Inside a steel tub, a battery stands in one corner with switchgear on its two free sides. A partition must keep them apart and carry the fuses. Measure from the inner faces of the tub's front wall and right wall, and up from its floor.
- Battery: 3 to 80 mm from the front, 4 to 185 mm from the right, 170 mm high.
- Contactor: starts 87 mm from the front. Junction post: starts 200 mm from the right.
- Main fuse holder, on the side facing the rear: two M5 fixings 58 mm apart, centred 83.5 mm from the right and 149.5 mm up. Three small stick-on units sit below it, centred 107.5 mm up.
- Leads cross under the partition, up to 40 mm above the floor.
- The tub's walls are 118 mm high. Jolts from rough ground; 300 a year.

Only 7 mm lies between battery and contactor, so the partition has to be thin sheet. DC01 steel 1.5 mm thick leaves 2 mm to the battery and 3.5 mm to the contactor, and can be welded to the steel tub.

One fold makes an L round the battery's free corner. Its legs are 189 and 83.5 mm long, so each free end meets a wall of the tub. The fold stiffens the strip, and no separate bracket is needed.

The strip is 110 mm high. Placed 51.5 mm above the floor, it lets the leads pass beneath, and its top stands 43 mm above the tub's walls. The main fuse is therefore reachable from above.

Two 5 mm holes, 58 mm apart and 98 mm up the strip, take pressed-in studs for the fuse holder. Their heads stay flush, so nothing rubs on the battery. A laser cut and one bend make the whole part.

CAD program (OpenSCAD, mm):

```openscad
/*
Divider. Keeps the battery off the switchgear, and carries the fuses.

The part's x runs left from the tub's right wall, y up from the strip's lower edge, 51.5 mm above the tub's floor,
and z forward from the strip's rear face, 83.5 mm behind the tub's front wall.
SWITCH_BOX (the tub's middle, length and width), DIVIDER_X, DIVIDER_Y, DIVIDER_Z and FUSE_AT (y and z) are given in the whole vehicle's axes: x forward, y left, z up.
*/

$fn = 96;
eps = 0.01;

SIDES = [1, -1];  // left, right
SHEET = 1.5;
SWITCH_BOX = [-54, -10, 120, 226];
DIVIDER_X = -79;
DIVIDER_Y = 67.5;
DIVIDER_Z = 160;
DIVIDER_H = 110;
FUSE_AT = [-38, 258];
FUSE_EARS = 29;
STUD_HOLE = 5;

long = DIVIDER_Y - SWITCH_BOX[1] + SWITCH_BOX[3] / 2 - SHEET;
short = SWITCH_BOX[0] + SWITCH_BOX[2] / 2 - SHEET - DIVIDER_X;
DIVIDER_HOLES = [for (s = SIDES) [FUSE_AT[0] + s * FUSE_EARS - DIVIDER_Y + long, FUSE_AT[1] - DIVIDER_Z]];

// Points of the bend at radius r, from angle a to angle b.
function bend(r, a, b) = [
    for (i = [0 : $fn / 4])
        let (t = a + (b - a) * i / ($fn / 4))
        [long - 2 * SHEET + r * cos(t), 2 * SHEET + r * sin(t)]
];

module angle() {
    polygon(concat(
        [[0, 0]],
        bend(2 * SHEET, -90, 0),
        [[long, short], [long - SHEET, short]],
        bend(SHEET, 0, -90),
        [[0, SHEET]]
    ));
}

module divider() {
    difference() {
        translate([0, DIVIDER_H, 0])
            rotate([90, 0, 0])
                linear_extrude(height = DIVIDER_H)
                    angle();
        for (p = DIVIDER_HOLES)
            translate([p[0], p[1], -eps])
                cylinder(d = STUD_HOLE, h = SHEET + 2 * eps);
    }
}

divider();
```
